This housing forms both cylinders of a two-stage vane vacuum pump and carries all its other parts. Sizes are in mm from the cylinder axis at mid-length: x toward the motor, y toward the belt, z up.

Rotors turn at z 20, almost touching the tops of bores of 170 (y -60 to 112) and 166 (y -112 to -60). A 170.07 partition fills y -60 to 6 and holds back 1 bar. Each end cover has six M8 on 212. On top, at z 133, sit a 132x194 valve plate (nine M6) and the oil box (eight M8, x ±81, y ±29 and ±87).

Inlet pipe, bore 36: (-160, 43, 135), four M8 on a 72 square. Foot bolts, M10: (±98, ±84, -122). Ballast valve, M12x1.5: (108, -72, 51). Drain, M16x1.5: (-121, -61, 86). Under the inlet pipe lie a strainer's rim, 54x1, and a 60x3 O-ring.

Two 8 mm dowels set each cover, also on 212: seen from outside, 16° below the right-hand bolt and 16° above the left-hand one.

Oil comes down through three pipes in the valve plate, and a fourth lets air out. The one at x -22, y -90 feeds the small cylinder's cover, which takes it at x 0, z 100. Those at x -22, y 90 and 74 feed and vent the large cylinder's cover, at x -9 and 9, z 100. A jet at x -15, y -47 serves the rotors' bush in the partition, through a hollow 6 mm pin at x 0, y -27.

Only still air cools it. We cast iron ourselves, 1,000 a year.

Sand-cast grey iron gives feet, flanges, fins and a curved gas way in one piece, and our own foundry can pour it.

Both cylinders are bored in this one casting, so there are no two housings to seal and align. The 2 mm step between the bores seats the partition. That is 0.07 mm larger than its bore and is shrunk in, which puts about 0.07 / 170 x 110,000 = 45 MPa of hoop stress in the 11 mm wall.

A cored 36 mm way slopes down from the inlet to the large cylinder. Three 14 mm ports lead up from it to the top face, where a channel 18 mm wide and 20 mm deep takes the gas on to the small cylinder without any outside pipe.

Grooves 3 mm deep run from the exhaust ports almost to the line where the rotors nearly touch the bore. Without them, oil would be shut in ahead of each vane.

Four fins stand 22 mm out from the barrel to shed heat.

The part in build123d (millimetres):

```python
"""Stator."""

from math import cos, hypot, radians, sin, tan
from build123d import *

RAIL_H = 45
BORE_Z = 167
BORE_D = 170
LOW_BORE_D = 166
HIGH_L, PARTITION_L, LOW_L = 106, 66, 52
HALF = (HIGH_L + PARTITION_L + LOW_L) / 2
HIGH_Y, LOW_Y = HALF - HIGH_L / 2, LOW_L / 2 - HALF
STEP_Y = LOW_L - HALF
PARTITION_Y = STEP_Y + PARTITION_L / 2
DRAFT = 1.5
CAST_STOCK = 3
CAST_HALF = HALF + 2 * CAST_STOCK
BARREL_R, RIM_R, FLANGE_T, FLANGE_STEP = 96, 103, 21, 1
FIN_R, FIN_PITCH, FIN_TIP, FIN_ROOT = 118, 33, 5, 8
GUSSET_Y = 1.5 * FIN_PITCH
EAR_R = 13.5
COVER_PCD = 212
COVER_BOLTS = 6
DOWEL_ANGLE = 16
DOWEL_D = 8
BROW_R = COVER_PCD / 2 + EAR_R
FOOT_X, FOOT_Y, FOOT_T, FOOT_HEEL, FOOT_REACH, FOOT_IN, FOOT_OUT = 98, 84, 12, 64, 115, 40, 102
FOOT_Z, FOOT_HOLE, LEG_X, LEG_T, LEG_END, LEG_LEAN = RAIL_H - BORE_Z, 12, 76, 10, 81, 12
COVER_THREAD_L, DECK_THREAD_L, DRAIN_D, DRAIN_THREAD, DRAIN_THREAD_L, FINE = 17, 13, 10, 16, 21, 1.5
DECK_Z, DECK_W, DECK_T, DECK_R, NECK_W = 133, 190, 24, 18, 128
DRAIN_X, DRAIN_Y, DRAIN_Z, DRAIN_FACE, DRAIN_BLOCK_W, DRAIN_BLOCK_TOP = -81, -61, 86, -121, 37, 118
BALLAST_Y, BALLAST_Z, BALLAST_FACE, BALLAST_BOSS_D, BALLAST_WAY_D, BALLAST_WAY_L = -72, 51, 108, 22, 4, 46
INLET_KNEE_Z, INLET_SLOPE = 113, 34
PORT_X, HIGH_PORT_D, HIGH_PORT_PITCH, LOW_PORT_D, LOW_PORT_PITCH = 36, 14, 22, 12, 16
LOW_PORT_YS = (LOW_Y, LOW_Y + LOW_PORT_PITCH)
CHANNEL_W, CHANNEL_DEPTH, CHANNEL_TURN_Y, POCKET = 18, 20, 21, (24, 66, 8)
TRANSFER, TRANSFER_D, PORT_DEPTH = (-38, -78), 20, 70
PORTS = [*((PORT_X, HIGH_Y + k * HIGH_PORT_PITCH, HIGH_PORT_D) for k in (-1, 0, 1)), *((PORT_X, y, LOW_PORT_D) for y in LOW_PORT_YS), (*TRANSFER, TRANSFER_D)]
SPILL_W, SPILL_DEPTH, SPILL_OFF, SPILL_ANGLE = 8, 3, 53, 72  # grooves in the bore, cut about an axis so far off the bore's, at that angle above +x
SPILLS = [*((HIGH_Y + k * HIGH_PORT_PITCH, BORE_D) for k in range(-2, 3)), *((LOW_Y + k * LOW_PORT_PITCH, LOW_BORE_D) for k in range(-1, 2))]
OILWAY_D, OILWAY_Z, OILWAY_Y, GUTTER_W, GUTTER_DEPTH = 4, 100, 90, 5, 3
STANDPIPE_X, HUB_WAY_XS = -22, (-9, 9)
REAR_JET, CHANNEL_JET, FEED, VENT = (STANDPIPE_X, -OILWAY_Y), (-15, -47), (STANDPIPE_X, OILWAY_Y), (STANDPIPE_X, 74)
DOWEL_PRESS = 0.02
PIN_D = 6
SEAT_SCREWS = [*((x, y) for x in (-58, 58) for y in (-87, -29, 29, 87)), (0, 12)]  # the last fits one way round only
BOX_SCREWS = [(x, y) for x in (-81, 81) for y in (-87, -29, 29, 87)]
INLET_X, INLET_Y, ELBOW_Z, INLET_BORE = -160, 43, 135, 36
SQUARE = 96
SQUARE_PITCH = 72
ELBOW_T = 17
DUCT_W = 50
STRAINER_RIM_T = 1
STRAINER_SEAT_D = 55
ELBOW_RING = (60, 3)
BALLAST_THREAD = 12
BALLAST_THREAD_L = 16
BALLAST_DEPTH = 20
CHECK_SPRING_D = 5
PITCH = {4: 0.7, 6: 1, 8: 1.25}
UP, DOWN, RIGHT, LEFT, BACK, FRONT = (0, 0, 1), (0, 0, -1), (1, 0, 0), (-1, 0, 0), (0, 1, 0), (0, -1, 0)
STANDING = (Align.CENTER, Align.CENTER, Align.MIN)


def polar(r, angle, centre=(0, 0)):
    return centre[0] + r * cos(radians(angle)), centre[1] + r * sin(radians(angle))


def circle_of(d, count, start=0, centre=(0, 0)):
    return [polar(d / 2, start + 360 * k / count, centre) for k in range(count)]


def facing(at, way):
    """A plane at a point, with its z along way; on upright planes its y points up."""
    return Plane(at, x_dir=RIGHT if abs(Vector(way).Z) == 1 else Vector(UP).cross(Vector(way)), z_dir=way)


def outline(points, plane=Plane.XY):
    """A sketch through corners (u, v) or (u, v, radius)."""
    corners = [p[:2] for p in points]
    if sum(a[0] * b[1] - a[1] * b[0] for a, b in zip(corners, corners[1:] + corners[:1])) < 0:
        corners.reverse()
    with BuildSketch(plane) as sketch:
        Polygon(*corners, align=None)
        for u, v, radius in (p for p in points if len(p) == 3):
            fillet(sketch.vertices().sort_by_distance((u, v, 0))[0], radius)
    return sketch.sketch


def turned(points, at=(0, 0, 0), way=UP, mode=Mode.ADD):
    """Revolves corners (r, z) about way through at."""
    frame = facing(at, way)
    revolve(outline(points, Plane(at, x_dir=frame.x_dir, z_dir=-frame.y_dir)), Axis(at, way), mode=mode)


def bored(points, at, way):
    """A round hole through corners (r, z), at one place or at each of a list."""
    with BuildPart() as tool:
        turned(points)
    with Locations([facing(place, way) for place in (at if isinstance(at, list) else [at])]):
        add(tool.part, mode=Mode.SUBTRACT)


def drill(at, way, d, depth, point=False):
    bored([(0, 0), (d / 2, 0), (d / 2, depth), (0, depth + 0.3 * d * point)], at, way)


def tap(at, way, d, depth, pitch=None):
    """A blind thread; its core hole runs three pitches further."""
    pitch = pitch or PITCH[d]
    core, end = (d - pitch) / 2, depth + 3 * pitch
    bored([(0, 0), (d / 2, 0), (d / 2, depth), (core, depth), (core, end), (0, end + 0.6 * core)], at, way)


def boss(sketch, height, edge, taper=DRAFT):
    """A drafted cast pad with a rounded top edge."""
    with BuildPart() as part:
        extrude(sketch, height, taper=taper)
        top = part.faces().sort_by(Axis((0, 0, 0), sketch.faces()[0].normal_at()))[-1]
        fillet(top.edges(), edge)
    return part.part


def blend(part, shape, radius, where=lambda middle: True):
    """Adds a shape to a casting, with a fillet where the two meet."""
    add(shape)
    fillet([e for e in part.edges(Select.NEW) if where(e.center())], radius)


def groove_sizes(ring):
    """Inner radius, outer radius and depth of a face groove that squeezes its O-ring by a quarter."""
    middle, half = (ring[0] + ring[1]) / 2, ring[1] * 2 / 3 + 0.075
    return middle - half, middle + half, 0.75 * ring[1]


def ring_groove(ring, at=(0, 0, 0), way=UP):
    inner, outer, depth = groove_sizes(ring)
    turned([(inner, 0), (outer, 0), (outer, depth), (inner, depth)], at, way, Mode.SUBTRACT)


STATOR_ENDS = ((-1, BACK), (1, FRONT))
COVER_HOLES = circle_of(COVER_PCD, COVER_BOLTS)
DOWELS = circle_of(COVER_PCD, 2, -DOWEL_ANGLE)
SQUARE_HOLES = [(x * SQUARE_PITCH / 2, y * SQUARE_PITCH / 2) for x in (-1, 1) for y in (-1, 1)]


def cover_outline(plane=Plane.XY, grow=0):
    """The rim, seen from outside: a brow over the upper bolts, an ear for each lower one, and at each side a lug for a bolt and a dowel."""
    with BuildSketch(plane) as sketch:
        Circle(RIM_R + grow)
        with Locations(COVER_HOLES[4:]):
            Circle(EAR_R + grow)
        for start, end in ((60, 120), (180 - DOWEL_ANGLE, 180), (360 - DOWEL_ANGLE, 360)):
            SlotArc(Edge.make_circle(COVER_PCD / 2, start_angle=start, end_angle=end), 2 * (EAR_R + grow))
        fillet([v for v in sketch.vertices() if abs(hypot(v.X, v.Y) - RIM_R - grow) < 0.01], 12 - grow)
    return sketch.sketch


def drawn(sketch, y0, y1, reach, edge):
    """An outline in x and z, from y0 to y1 at x = reach, with draft toward the mould's parting at x = 0, and rounded edges."""
    grow = tan(radians(DRAFT))
    plan = [(x, y + side * (reach - abs(x)) * grow) for y, side in ((y0, -1), (y1, 1)) for x in (side * (reach + 5), 0, -side * (reach + 5))]
    with BuildPart() as part:
        extrude(sketch, CAST_HALF, both=True)
        extrude(outline(plan), 2 * DECK_Z, both=True, mode=Mode.INTERSECT)
        drafted = [f for f in part.faces() if abs(abs(f.normal_at().Y) - cos(radians(DRAFT))) < 0.0001]
        fillet([e for f in drafted for e in f.edges() if abs((e @ 0.3).X) > 0.01], edge)
    return part.part


def both_sides(half):
    return half + [(-p[0], *p[1:]) for p in reversed(half) if p[0]]


def stator_trunk():
    """Barrel, neck and deck in one section."""
    under = DECK_Z - DECK_T
    with BuildPart() as trunk:
        with BuildSketch(Plane.XZ) as section:
            Circle(BARREL_R)
            add(outline(both_sides([(NECK_W / 2, 0), (NECK_W / 2, under - 1, 6), (DECK_W / 2, under, 4), (DECK_W / 2, DECK_Z)])))
            fillet([v for v in section.vertices() if abs(hypot(v.X, v.Y) - BARREL_R) < 0.01 and v.Y > 1], 8)
        extrude(amount=CAST_HALF, both=True)
    return trunk.part


def inner_fins():
    y = FIN_PITCH / 2
    with BuildPart() as fins:
        turned([(BARREL_R - 5, y - FIN_ROOT / 2), (FIN_R, y - FIN_TIP / 2, 2), (FIN_R, y + FIN_TIP / 2, 2), (BARREL_R - 5, y + FIN_ROOT / 2)], way=BACK)
        mirror(about=Plane.XZ)
    return fins.part


def outer_fins():
    """They spread downward into the feet's gussets."""
    with BuildSketch(Plane.XZ) as side:
        Circle(FIN_R)
        add(outline(both_sides([(FOOT_REACH - 2, -FIN_R - 0.5), (86, -44)])))
        fillet(side.vertices().filter_by_position(Axis.Y, -FIN_R, -1), 8)
    with BuildPart() as fins:
        add(drawn(side.sketch, GUSSET_Y - FIN_TIP / 2, GUSSET_Y + FIN_TIP / 2, FIN_R, 2))
        mirror(about=Plane.XZ)
    return fins.part


def stator_flanges():
    with BuildPart() as flanges:
        flange = drawn(cover_outline(Plane.XZ, FLANGE_STEP), -2 * HALF, FLANGE_T - HALF, BROW_R, 2.5)
        with PolarLocations(0, 2):
            add(flange)
    return flanges.part


def stator_legs():
    low, high, inner, outer = FOOT_Z + FOOT_T - 4, -55, LEG_X - LEG_T / 2, LEG_X + LEG_T / 2
    with BuildPart() as legs:
        extrude(outline([(inner, low), (outer, low), (outer - LEG_LEAN, high), (inner - LEG_LEAN, high)], Plane.XZ.offset(GUSSET_Y)), LEG_END - GUSSET_Y)
        fillet(legs.edges().group_by(Axis.Y)[0].sort_by(SortBy.LENGTH)[-2:], 4)
        mirror(about=Plane.YZ)
        mirror(about=Plane.XZ)
    return legs.part


def stator_feet():
    sole = [(FOOT_HEEL, FOOT_IN, 6), (FOOT_REACH, FOOT_IN, 6), (FOOT_REACH, FOOT_OUT, 12), (FOOT_HEEL, FOOT_OUT, 6)]
    with BuildPart() as feet:
        add(boss(outline(sole, Plane.XY.offset(FOOT_Z - CAST_STOCK)), FOOT_T + CAST_STOCK, 2))
        mirror(about=Plane.YZ)
        mirror(about=Plane.XZ)
    return feet.part


def elbow_flange():
    """The square seat of the inlet pipe, beside the deck."""
    under, tip, step, root = ELBOW_Z - ELBOW_T, INLET_X - SQUARE / 2, INLET_X + SQUARE / 2, 5 - DECK_W / 2
    rise = (root - tip) * tan(radians(1))
    near, far = INLET_Y - SQUARE / 2, INLET_Y + SQUARE / 2
    with BuildPart() as flange:
        extrude(outline([(tip, near, 10), (root, near - rise), (root, far + rise), (tip, far, 10)]), ELBOW_Z)
        side = [(tip, under), (root, under - rise), (root, DECK_Z), (step, DECK_Z), (step, ELBOW_Z), (tip, ELBOW_Z)]
        extrude(outline(side, Plane.XZ), HALF, both=True, mode=Mode.INTERSECT)
        fillet([e for e in flange.edges() if e.center().Z < under + 1 and e.center().X < root - 1], 2)
    return flange.part


def elbow_duct():
    """Slopes from under the inlet's seat to the barrel."""
    x, top = INLET_X - 29, DECK_Z - 1
    side = outline([(x, top), (x, INLET_KNEE_Z - 13, 24), (-88, 3), (-40, 3), (-40, top)], Plane.XZ)
    return drawn(side, INLET_Y - DUCT_W / 2, INLET_Y + DUCT_W / 2, SQUARE / 2 - INLET_X, 12)


def stator_casting():
    """The stator's outside, with stock on its ends and soles, before the bore, ports and holes."""
    r, w = BALLAST_BOSS_D / 2, DRAIN_BLOCK_W / 2 + 1.5
    with BuildPart() as ballast_boss:
        turned([(0, 60), (r + 1.2, 60), (r, BALLAST_FACE, 2), (0, BALLAST_FACE)], (0, BALLAST_Y, BALLAST_Z), RIGHT)
    block = outline(both_sides([(w, -w, w - 0.5), (w, DRAIN_BLOCK_TOP + 1.5 - DRAIN_Z, 6)]), facing((-55, DRAIN_Y, DRAIN_Z), LEFT))
    with BuildPart() as body:
        add(stator_trunk())
        blend(body, inner_fins(), 4)
        blend(body, outer_fins(), 4)
        blend(body, stator_flanges(), 3, lambda middle: abs(middle.Y) < CAST_HALF - 0.1)
        blend(body, stator_legs(), 3, lambda middle: middle.Z > FOOT_Z + FOOT_T)
        blend(body, stator_feet(), 2.5)
        blend(body, ballast_boss.part, 2.5)
        blend(body, boss(block, -55 - DRAIN_FACE, 2.5), 2)
        blend(body, elbow_flange(), 3, lambda middle: middle.Z < DECK_Z - 0.1)
        blend(body, elbow_duct(), 2.5)
        with BuildSketch(Plane.XY.offset(DECK_Z)):
            Rectangle(DECK_W, 2 * CAST_HALF)
            RectangleRounded(DECK_W, 2 * CAST_HALF, DECK_R, mode=Mode.SUBTRACT)
        extrude(amount=-DECK_T - 2, mode=Mode.SUBTRACT)
    return body.part


def inlet_passage():
    """The cored way from the elbow's flange to the high stage; a vane closes it just before the crescent is largest."""
    knee, way = (INLET_X, INLET_Y, INLET_KNEE_Z), (cos(radians(INLET_SLOPE)), 0, -sin(radians(INLET_SLOPE)))
    with BuildPart() as passage:
        with BuildLine() as path:
            FilletPolyline((INLET_X, INLET_Y, ELBOW_Z), knee, Vector(knee) + Vector(way) * 130, radius=24)
        with BuildSketch(Plane((INLET_X, INLET_Y, ELBOW_Z))):
            Circle(INLET_BORE / 2)
        sweep(path=path.line)
    return passage.part


def deck_channel(plane):
    """The pocket over the high stage's ports and the channel from it to the low stage's inlet."""
    turn = (PORT_X, CHANNEL_TURN_Y)
    with BuildSketch(plane) as sketch:
        with Locations((PORT_X, HIGH_Y)):
            RectangleRounded(*POCKET)
        for a, b in (((PORT_X, HIGH_Y), turn), (turn, TRANSFER)):
            SlotCenterPoint(((a[0] + b[0]) / 2, (a[1] + b[1]) / 2), b, CHANNEL_W)
        with Locations(TRANSFER):
            Circle(TRANSFER_D / 2)
    return sketch.sketch


SPILL_AXIS = Vector(SPILL_OFF, 0, 0).rotate(Axis.Y, -SPILL_ANGLE)
COVER_WAYS = [(Vector(*pipe, DECK_Z), Vector(x, pipe[1], OILWAY_Z)) for pipe, x in zip((REAR_JET, FEED, VENT), (0, *HUB_WAY_XS))]


def spill_groove(y, bore):
    """Corners (r, y) about SPILL_AXIS. It runs from the exhaust ports to 6 degrees before the sealing line, so that no oil is shut in ahead of a vane."""
    r = bore / 2 + SPILL_DEPTH - SPILL_OFF
    return [(0, y - SPILL_W / 2), (r, y - SPILL_W / 2), (r, y + SPILL_W / 2), (0, y + SPILL_W / 2)]


with BuildPart() as stator:
    add(stator_casting())
    with Locations((0, 0, FOOT_Z)):
        Box(3 * DECK_W, 2 * HALF, 3 * DECK_Z, align=STANDING, mode=Mode.INTERSECT)
    r, low, elbow = BORE_D / 2, LOW_BORE_D / 2, (INLET_X, INLET_Y, ELBOW_Z)
    turned([(0, -HALF), (low + 0.3, -HALF), (low, 0.3 - HALF), (low, STEP_Y), (r, STEP_Y), (r, HALF - 0.3), (r + 0.3, HALF), (0, HALF)], way=BACK, mode=Mode.SUBTRACT)
    # Gas ways
    add(inlet_passage(), mode=Mode.SUBTRACT)
    drill(elbow, DOWN, STRAINER_SEAT_D, STRAINER_RIM_T)
    ring_groove(ELBOW_RING, elbow, DOWN)
    for spill in SPILLS:
        turned(spill_groove(*spill), SPILL_AXIS, BACK, Mode.SUBTRACT)
    extrude(deck_channel(Plane.XY.offset(DECK_Z)), -CHANNEL_DEPTH, mode=Mode.SUBTRACT)
    for size in (HIGH_PORT_D, LOW_PORT_D, TRANSFER_D):
        drill([(x, y, DECK_Z) for x, y, d in PORTS if d == size], DOWN, size, PORT_DEPTH)
    ballast = (BALLAST_FACE, BALLAST_Y, BALLAST_Z)
    drill(ballast, LEFT, BALLAST_THREAD, BALLAST_THREAD_L)
    core = BALLAST_THREAD - FINE
    drill(ballast, LEFT, core, BALLAST_DEPTH - 0.3 * (core - CHECK_SPRING_D), point=True)  # its cone seats the check spring
    drill(ballast, LEFT, BALLAST_WAY_D, BALLAST_WAY_L)
    # A jet sprays into the channel, where the low stage draws the air off the oil; only then does a gutter lead it to the bush and the high stage
    with BuildSketch(Plane.XY.offset(DECK_Z - CHANNEL_DEPTH)):
        SlotCenterPoint((Vector(CHANNEL_JET) + (0, PARTITION_Y)) / 2, CHANNEL_JET, GUTTER_W)
    extrude(amount=-GUTTER_DEPTH, mode=Mode.SUBTRACT)
    drill((0, PARTITION_Y, DECK_Z), DOWN, PIN_D, DECK_Z - r + 2)
    # Oil ways to both covers, and the drain
    for top, foot in COVER_WAYS:
        side, way = STATOR_ENDS[foot.Y > 0]
        slant = (foot - top).normalized()
        drill(top - slant * OILWAY_D, slant, OILWAY_D, (foot - top).length + OILWAY_D + 3, point=True)
        drill((foot.X, side * HALF, OILWAY_Z), way, OILWAY_D - 0.5, HALF - abs(foot.Y) + 3, point=True)
    drill((DRAIN_X, DRAIN_Y, DECK_Z), DOWN, DRAIN_D, DECK_Z - DRAIN_Z)
    drill((DRAIN_FACE, DRAIN_Y, DRAIN_Z), RIGHT, DRAIN_THREAD, DRAIN_THREAD_L)
    drill((DRAIN_FACE, DRAIN_Y, DRAIN_Z), RIGHT, DRAIN_THREAD - FINE, DRAIN_X - DRAIN_FACE + 6, point=True)
    # Fastenings
    for side, way in STATOR_ENDS:
        tap([(x, side * HALF, z) for x, z in COVER_HOLES if z > 1], way, 8, COVER_THREAD_L)
        drill([(x, side * HALF, z) for x, z in COVER_HOLES if z < 1], way, 8, FLANGE_T + 2)
        drill([(-side * x, side * HALF, z) for x, z in DOWELS], way, DOWEL_D - DOWEL_PRESS, FLANGE_T + 2)
    tap([(x, y, DECK_Z) for x, y in SEAT_SCREWS], DOWN, 6, DECK_THREAD_L)
    tap([(x, y, DECK_Z) for x, y in BOX_SCREWS], DOWN, 8, DECK_THREAD_L)  # they also take eye bolts to lift the casting
    drill([(INLET_X + x, INLET_Y + y, ELBOW_Z) for x, y in SQUARE_HOLES], DOWN, 8, ELBOW_T + 2)
    drill([(x, y, FOOT_Z) for x in (-FOOT_X, FOOT_X) for y in (-FOOT_Y, FOOT_Y)], UP, FOOT_HOLE, FOOT_T)

result = stator.part
```
